Design the arm that carries the front right rotor of a folding quadcopter. Origin on the hinge axis at the lower lug's face; x toward the rotor, z up.
- Hinge: 3.5 mm pin; upper lug at z 10.6. The eye holds a 7.5 mm spring, and over it a 7.7 mm cam, underside z 7.8, which slides but must not turn (two splines, 2.4 wide, reaching 4.45 along x).
- Open stop on the lug: radius 5.8 to 9, 2.7 high, from 180° to 220° anticlockwise from x. The arm folds 126° clockwise, onto a wall 8.85 mm from the axis.
- Motor at x 88, leaning 3° about x, seat z 5.9: base 16 mm, three M2 holes on a 12 mm circle, rotating bell 26.5 mm from 3.3 above the seat.
- Five wires run to the hinge; a lamp at x 36 shines down; a 1.1 mm cover closes the underside.
- Loads: 2.9 N thrust, 0.031 N m reaction, 15 N by hand at the motor.
- 30,000 a year.

Thrust, a hand's push and five wires share one slender beam. Glass-filled nylon is stiff for its weight and wears well on a steel pin. The arm is injection moulded as a channel open below, with 1.5 mm walls, so wires lie in from underneath and the mould needs no long side core. Three cross ribs stiffen it, and both upper edges are bevelled.

The eye is 11 mm across and 10.4 high, which leaves 0.2 mm under the upper lug. Spring and cam sit in a pocket over a 1.2 mm floor, with keyways for the splines.

A heel of 9 mm radius meets the open stop. The 15 N gives 1.32 N m, or 178 N on 3.2 × 2.7 mm: 21 MPa, well within this nylon. A hollow under the root lets the stop pass as the arm folds.

The motor sits 2.2 mm deep in a 23 mm pod, on a 1.4 mm floor tilted by 3°, with a slot for its wires.

The part in build123d (millimetres):

```python
"""Front arm right."""

import functools
import math
from build123d import *

ARC = "arc"  # marks a point that lies on an arc between its two neighbours
SIDES = (1, -1)  # left, right
FRONT, REAR = -1, 1
WALL = 1.2
RIB = 1.0
DRAFT, FINE_DRAFT = 1.0, 0.6
LEAD_IN = 0.3
SCREW = dict(d=1.7, length=6, head=3.2, high=1.4, pilot=1.4, clear=2.0, well=3.6, boss=3.8)
SMALL_SCREW = dict(d=1.4, length=4, head=2.7, high=1.15, pilot=1.15, clear=1.7, well=3.1, boss=3.2)
ARM_LENGTH = 88
ARM_H = 10.4
ARM_ROWS = [  # along the arm: inner side, outer side, the width of the bevel on each
    (0, -8.6, 5.5, 0.4, 0.4), (12, -8.6, 5.5, 0.4, 0.4), (20, -8.5, 5.5, 0.6, 3.8), (24.5, -7.4, 5.5, 3.7, 3.8), (69, -6.1, 5.8, 3.7, 3.8), (74.5, -5.9, 5.9, 3.7, 3.8), (81, -5.9, 5.9, 3.7, 3.8)]
BEVEL_SLOPE = 0.68
ARM_WALL = 1.5
ARM_END_H, ARM_END_FROM = {FRONT: 7.8, REAR: ARM_H}, 70
EYE_R = 5.5
CAP_GAP = 0.2
HEEL_R = 9
HEEL_H = 2.7
HEEL_FROM = 155
HEEL_TO = 180
PIN_BORE = 3.6
SLEEVE_D, SLEEVE_H = 5.4, 6.8
PLATE_T = 1.6
PLATE_SUNK = 1
PLATE_Z = ARM_H + CAP_GAP + PLATE_SUNK - PLATE_T
CAM_D, CAM_SPLINE, CAM_PLAY, CAM_T = 7.7, (4.45, 2.4), 0.1, 2  # two splines: reach, width
CAM_RIDGE = 6.6
CAM_RAMP = 35
OVERRUN = 6  # degrees: a plate in the upper lug has a notch for the cam so far past each of the arm's two stops, so the cam stays on the notch's ramp and presses the arm home
CAM_DROP = round(CAM_RIDGE / 2 * math.sin(math.radians(OVERRUN)) * math.tan(math.radians(CAM_RAMP)), 2)
CAM_Z = PLATE_Z - CAM_DROP - CAM_T
POD_R = 11.7
POD_TOP = {FRONT: 8.1, REAR: 20.3}
POD_BLEND = 2.5
CANT = 3  # each motor leans sideways, about its arm
SEAT_D, SEAT_DEPTH, SEAT_T = 20.4, 2.2, 1.4
SHAFT_HOLE, M2_CLEAR, LEAD_SLOT, LEAD_SLOT_R = 5, 2.3, (5.6, 2.2), 8.5
REAR_POD_Z = 7
UNDERSIDE = {FRONT: [(-30, 0), (120, 0)], REAR: [(-30, 0), (71, 0), (76.5, 0.9), (87.5, 6.2), (90.5, REAR_POD_Z), (120, REAR_POD_Z)]}
COVER_T = 1.1
COVER_SEAT = 2.4
COVER_SCREWS = [(14, -1.3), (60, 0.2)]
COVER_RESTS = (9.2, 50)
ARM_RIBS, ARM_RIB_DEPTH = (33, 42, 51), 2.1
MOTOR_HOLES_R = 6


def outline(points):
    """A sketch through the points, with straight lines and three-point arcs."""
    ring, edges = [*points, points[0]], []
    for k in range(len(points)):
        if ring[k + 1][-1] == ARC:
            edges.append(Edge.make_three_point_arc(ring[k][:2], ring[k + 1][:2], ring[k + 2][:2]))
        elif ring[k][-1] != ARC:
            edges.append(Edge.make_line(ring[k], ring[k + 1]))
    face = Face(Wire(edges))
    return face if face.normal_at().Z > 0 else -face


def rect(x0, x1, y0, y1):
    return [(x0, y0), (x1, y0), (x1, y1), (x0, y1)]


def polar(r, angle):
    return r * math.cos(math.radians(angle)), r * math.sin(math.radians(angle))


def sector(r0, r1, a0, a1):
    middle = (a0 + a1) / 2
    return [polar(r0, a0), polar(r1, a0), (*polar(r1, middle), ARC), polar(r1, a1), polar(r0, a1), (*polar(r0, middle), ARC)]


def lean(height, angle):
    return height * math.tan(math.radians(angle))


def pad(sketch, start, end, taper=0, plane=Plane.XY, true_at=None):
    """The sketch extruded from start to end, narrowing that way by the draft angle taper; it has its true size at start, or at true_at."""
    with BuildPart() as part:
        with BuildSketch(plane.offset(start)):
            add(outline(sketch) if isinstance(sketch, list) else sketch)
        extrude(amount=end - start)
        if taper:
            neutral = Plane(plane.offset(start if true_at is None else true_at).origin, z_dir=plane.z_dir * (end - start))
            draft([f for f in part.faces() if abs(f.normal_at().dot(plane.z_dir)) < 0.5], neutral, taper)
    return part.part


def along(points, y0, y1, taper=0):
    """A front view (x, z) extruded along y."""
    return pad(points, -y0, -y1, taper, Plane.XZ)


def block(x0, x1, y0, y1, z0, z1, taper=0):
    return pad(rect(x0, x1, y0, y1), z0, z1, taper)


def post(at, d, start, end, taper=0, plane=Plane.XY):
    """A round boss or hole of diameter d at start, narrowing toward end."""
    origin, high = plane.from_local_coords((*at, start)), abs(end - start)
    base = Plane(origin, z_dir=plane.z_dir * (end - start))
    return Solid.make_cone(d / 2, d / 2 - lean(high, taper), high, base) if taper else Solid.make_cylinder(d / 2, high, base)


def bore(at, d, mouth, end, taper=FINE_DRAFT, plane=Plane.XY, lead=LEAD_IN):
    """A cored hole of diameter d, from its mouth, which has a lead-in, to end."""
    r, deep = d / 2, abs(end - mouth)
    section = Wire.make_polygon([(x, 0, z) for x, z in ((0, -0.1), (r + lead + 0.1, -0.1), (r, lead), (r - lean(deep - lead, taper), deep), (0, deep))])
    return Plane(plane.from_local_coords((*at, mouth)), z_dir=plane.z_dir * (end - mouth)) * Solid.revolve(Face(section), 360, Axis.Z)


def pilot(at, mouth, end, screw=SCREW, plane=Plane.XY):
    return bore(at, screw["pilot"], mouth, end, plane=plane, lead=0.2)


def below(line, floor=-30):
    return [*line, (line[-1][0], floor), (line[0][0], floor)]


def beam(end, inset=0.0, start=0.0):
    """The arm's bevelled beam, or the channel inset in it, which is open below."""
    sections = []
    for k, (x, y0, y1, b0, b1) in enumerate(ARM_ROWS):
        top = (ARM_END_H[end] if x > ARM_END_FROM else ARM_H) - inset
        foot, y0, y1 = -1.0 * bool(inset), y0 + inset, y1 - inset
        b0, b1 = (max(b - 0.6 * inset, 0.3) for b in (b0, b1))
        z0, z1 = top - b0 * BEVEL_SLOPE, top - b1 * BEVEL_SLOPE
        ring = [(y0 + lean(foot, DRAFT), foot), (y1 - lean(foot, DRAFT), foot), (y1 - lean(z1, DRAFT), z1), (y1 - b1, top), (y0 + b0, top), (y0 + lean(z0, DRAFT), z0)]
        sections.append(Wire.make_polygon([(x if k else start + lean(z, DRAFT), y, z) for y, z in ring]))
    return Solid.make_loft(sections, ruled=True)


def under(end, lift=0.0):
    """All that lies under an arm's underside, lifted by so much."""
    return along(below([(x, z + lift) for x, z in UNDERSIDE[end]]), -30, 30)


def motor_seat(end):
    return Location((ARM_LENGTH, 0, POD_TOP[end]), (CANT, 0, 0)) * Location((0, 0, -SEAT_DEPTH))


def over_seat(end, high, back=POD_R + 1):
    """All that lies higher than so much above the motor's canted seat."""
    return motor_seat(end) * block(-back, 20, -20, 20, high, 30)


def pod(end, inset=0.0):
    r = POD_R - inset + lean(UNDERSIDE[end][-1][1], DRAFT)
    return post((ARM_LENGTH, 0), 2 * r, 0, POD_TOP[end] + 1, DRAFT) - over_seat(end, SEAT_DEPTH)


MOTOR_SCREWS = [polar(MOTOR_HOLES_R, a) for a in (0, 120, 240)]


def cam_plan(more=0.0):
    """The detent cam with its two splines, which lie along x."""
    r, reach, half = CAM_D / 2 + more, CAM_SPLINE[0] + more, CAM_SPLINE[1] / 2 + more / 2
    root, tip = (math.sqrt(v * v - half * half) for v in (r, reach))
    return [point for s in SIDES for point in ((s * root, -s * half), (s * tip, -s * half), (s * reach, 0, ARC), (s * tip, s * half), (s * root, s * half), (0, s * r, ARC))]


def cam_pocket():
    keyways = pad(cam_plan(CAM_PLAY), SLEEVE_H - 0.3, ARM_H + 1, -FINE_DRAFT, true_at=CAM_Z)
    return keyways + post((0, 0), CAM_D, WALL, SLEEVE_H, -FINE_DRAFT)


def stop_way():
    """Where the hull's open stop passes under the root of a folding arm."""
    return pad(sector(EYE_R + 0.5, HEEL_R + 0.25, -100, -10), -1, HEEL_H + 0.2)


def seat_holes(end):
    """Through the motor's seat: holes for its shaft and screws, and a slot for its wires."""
    with BuildPart() as holes:
        with BuildSketch(Plane(motor_seat(end).position + Vector(0, 0.04, 1))):
            Circle(SHAFT_HOLE / 2)
            with Locations(*MOTOR_SCREWS):
                Circle(M2_CLEAR / 2)
            with Locations((-LEAD_SLOT_R, 0)):
                SlotOverall(*LEAD_SLOT, rotation=90)
        extrude(amount=-SEAT_T - 1.5)
    return holes.part


@functools.cache
def arm(end):
    with BuildPart() as part:
        add(beam(end))
        add(pod(end))
        if end == REAR:
            fillet([e for e in part.edges() if ARM_H - 3 < e.bounding_box().min.Z and e.bounding_box().max.Z < ARM_H + 0.1 and e.bounding_box().min.X > ARM_LENGTH - POD_R - 0.1], POD_BLEND)

        # hollow from below, with ribs and bosses
        with BuildPart(mode=Mode.PRIVATE) as room:
            add(beam(end, ARM_WALL, -1))
            add(pod(end, WALL))
            add(over_seat(end, -SEAT_T, POD_R - 0.3), mode=Mode.SUBTRACT)
            add(post((0, 0), 2 * EYE_R + 0.14, 0, ARM_H, -FINE_DRAFT), mode=Mode.SUBTRACT)
            for x in ARM_RIBS:
                add(block(x - RIB / 2, x + RIB / 2, -10, 10, ARM_H - ARM_WALL - ARM_RIB_DEPTH, ARM_H), mode=Mode.SUBTRACT)
            add([post(at, SMALL_SCREW["boss"], COVER_SEAT, ARM_H, -FINE_DRAFT) for at in COVER_SCREWS], mode=Mode.SUBTRACT)
            for s in SIDES if end == FRONT else ():  # rests for the cover's end
                with Locations(Location((ARM_LENGTH, 0, 0), (0, 0, s * COVER_RESTS[1]))):
                    add(block(COVER_RESTS[0], POD_R, -WALL / 2, WALL / 2, COVER_T, ARM_H, -FINE_DRAFT), mode=Mode.SUBTRACT)
        add([room.part, stop_way()], mode=Mode.SUBTRACT)
        add(under(end), mode=Mode.SUBTRACT)
        add([pilot(at, COVER_SEAT, COVER_SEAT + SMALL_SCREW["length"], SMALL_SCREW) for at in COVER_SCREWS], mode=Mode.SUBTRACT)

        # the eye, with its heel and the pocket for spring and cam
        add(post((0, 0), 2 * EYE_R + 0.1, 0, ARM_H, FINE_DRAFT))
        tangent = HEEL_FROM - math.degrees(math.acos(EYE_R / HEEL_R))
        add(pad([(0, 0), polar(EYE_R - 0.2, tangent), *sector(0, HEEL_R, HEEL_FROM, HEEL_TO)[1:4]], 0, HEEL_H))
        add(cam_pocket(), mode=Mode.SUBTRACT)
        add(post((0, 0), SLEEVE_D, WALL - 0.1, SLEEVE_H, FINE_DRAFT))
        add(bore((0, 0), PIN_BORE, 0, SLEEVE_H + 1, 0), mode=Mode.SUBTRACT)

        # the motor's seat
        add(post((ARM_LENGTH, 0), SEAT_D, POD_TOP[end] - SEAT_DEPTH - 1, POD_TOP[end] + 1, -DRAFT) & over_seat(end, 0), mode=Mode.SUBTRACT)
        add(seat_holes(end), mode=Mode.SUBTRACT)
    return part.part


result = arm(FRONT)
```
